We need the top member of a main beam in a welded cart chassis; 60 a year. Measure from the rear face of the front cross wall, along the beam's centre line.

The beam has two upright webs, 12 mm thick, centred 50 mm either side of that line. Their full height ends at 2,130 mm. Four cross plates, 12 mm thick, cross them at 564, 864, 1,804 and 2,104 mm. Webs and cross plates will be trimmed to suit your part. Sheet covers lie on top, 452 mm above the base plate's upper face, so nothing may stand higher.

A hatch and a cover, 3 mm each, are held by M6 x 16 screws on the centre line at 1,084 and 1,584 mm. The base plate, 20 mm thick, is the beam's lower flange. Worst sagging moment is 35 kN m per beam.

Sagging puts this member in compression, so it should be one straight strip from the front wall to the end of the full-height webs: 2,130 mm.

The webs measure 112 mm over their outer faces. A width of 132 leaves a 10 mm ledge each side for a fillet weld. In 12 mm plate, with its centre 456 mm above the base plate's, the force is 35 kN m / 0.456 m = 77 kN. At a screw hole the section is 126 x 12 mm, so the stress is 51 MPa even if the webs take nothing. S355 has ample reserve, and it is the same plate as the webs.

The thickness also suits the screws. After 6 mm of sheet, 10 mm of thread is left, which stays inside the plate.

It is laser cut as a plain rectangle. The two M6 holes are tapped in a jig after the chassis is welded, so weld shrinkage doesn't move them away from the hatch.

The model, in FreeCAD:

```python
"""Beam flange. Its underside is z = 0, and y runs to the rear from the strip's middle, 1,065 mm behind the front wall's rear face.
FRONT_Y, BAY_Y, NOTCH_Y, HATCH_SCREW_Y and FLANGE_Y are measured from the cart's middle, 1,334 mm behind that face."""

import FreeCAD as App
import Part
from FreeCAD import Vector

WEB_T = 12
BEAM_FLANGE_X = (128, 260)
FRONT_Y = -1340
BAY_Y = 770
NOTCH_Y = BAY_Y + WEB_T / 2 + 20
HATCH_SCREW_Y = 250
SIDES = (-1, 1)


def holes(shape, d, points):
    return shape.cut([Part.makeCylinder(d / 2, WEB_T + 2, Vector(x, y, -1)) for x, y in points])


FLANGE_Y = (FRONT_Y + WEB_T / 2 + NOTCH_Y) / 2
FLANGE_TAPS = [(0, s * HATCH_SCREW_Y - FLANGE_Y) for s in SIDES]


def make_beam_flange():
    width = BEAM_FLANGE_X[1] - BEAM_FLANGE_X[0]
    length = NOTCH_Y - FRONT_Y - WEB_T / 2
    flange = Part.makeBox(width, length, WEB_T, Vector(-width / 2, -length / 2, 0))
    return holes(flange, 6, FLANGE_TAPS)


result = make_beam_flange()
Part.show(result)
```
